- Purpose: holds the servo of a robot thumb inside the palm, by the servo's rear face only.
- Datum: the servo's output axis on its rear face; x along the case, y across it.
- Servo: case from x = -9 to 27, y = ±9. M1.6 threads at x = 11.2 and 24.2, y = ±6.6. A hub 5.6 mm across stands 2.5 mm proud on the axis. A 2.4 mm lamp at x = -4.3 must stay visible.
- Palm plate and cover: two parallel faces at y = ±9.5. M2 screws come through each at x = 0 and 19.5, 2 mm behind the servo's rear face, and reach 3.7 to 4 mm inward.
- Load at stall: 0.6 N m about the output axis, and 50 N sideways at the thumb, 42 mm from the rear face.
- Indoors; 200 a year.

The servo hangs from this one plate, and the side load works at 42 mm: 50 x 42 = 2,100 N mm. Shared by screws on faces 19 mm apart, that is about 55 N on each M2 thread. Threads in a plastic edge would creep under that, so the mount is 4 mm 6061-T6, cut by laser, tapped in the edges and anodised black.

It is 19 mm wide, to fill the space between the two faces, and 38 mm long, 1 mm more than the case at each end. The four M2 holes lie at mid-thickness, 2 mm behind the servo, with 1 mm of metal on each side. They are drilled 8.5 mm deep; the two at x = 0 run out into the window after 6 mm, which is still more than the screws need.

Four 1.8 mm holes take the servo's screws. One tapered window serves both hub and lamp: a 3.5 mm radius on the axis narrows to 2.4 mm at the lamp.

The part in CadQuery (millimetres):

```python
"""Thumb mount. The origin is on the servo's output axis, on the face away from the servo; the servo's rear face lies on z = T."""

from math import acos, cos, degrees, radians, sin
import cadquery as cq

T = 4  # aluminium sheet, gauged to 0.15 either way
M2 = 2
M16_HOLE = 1.8
SERVO_HEAD = 9
SERVO_TAIL = 27
SERVO_SCREWS = [(x, y) for x in (11.2, 24.2) for y in (-6.6, 6.6)]
LAMP_X, LAMP_D = -4.3, 2.4  # the lens on the rear face
FRONT_GAP = 19
MOUNT_SCREWS, MOUNT_HOLE = (0, 19.5), 8.5  # along the servo, and the depth of their holes


def polar(r, angle, origin=(0, 0)):
    return origin[0] + r * cos(radians(angle)), origin[1] + r * sin(radians(angle))


# the servo's lamp shows here
AXIS_R = 3.5
tangent = degrees(acos((AXIS_R - LAMP_D) / LAMP_X))
window = (
    cq.Workplane("XY")
    .moveTo(*polar(AXIS_R, tangent))
    .lineTo(*polar(LAMP_D, tangent, (LAMP_X, 0)))
    .threePointArc((LAMP_X - LAMP_D, 0), polar(LAMP_D, -tangent, (LAMP_X, 0)))
    .lineTo(*polar(AXIS_R, -tangent))
    .threePointArc((AXIS_R, 0), polar(AXIS_R, tangent))
    .close()
    .extrude(T)
)

mount_holes = (
    cq.Workplane("XZ", origin=(0, FRONT_GAP / 2, T / 2))
    .pushPoints([(x, 0) for x in MOUNT_SCREWS])
    .circle(M2 / 2)
    .extrude(MOUNT_HOLE)
)

plate = (
    cq.Workplane("XY")
    .center((SERVO_TAIL - SERVO_HEAD) / 2, 0)
    .rect(SERVO_HEAD + SERVO_TAIL + 2, FRONT_GAP)
    .extrude(T)
    .edges("|Z")
    .fillet(1.5)
    .faces(">Z")
    .workplane(origin=(0, 0, 0))
    .pushPoints(SERVO_SCREWS)
    .hole(M16_HOLE)
    .cut(window)
    .cut(mount_holes)
    .cut(mount_holes.mirror("XZ"))
)

result = plate
```
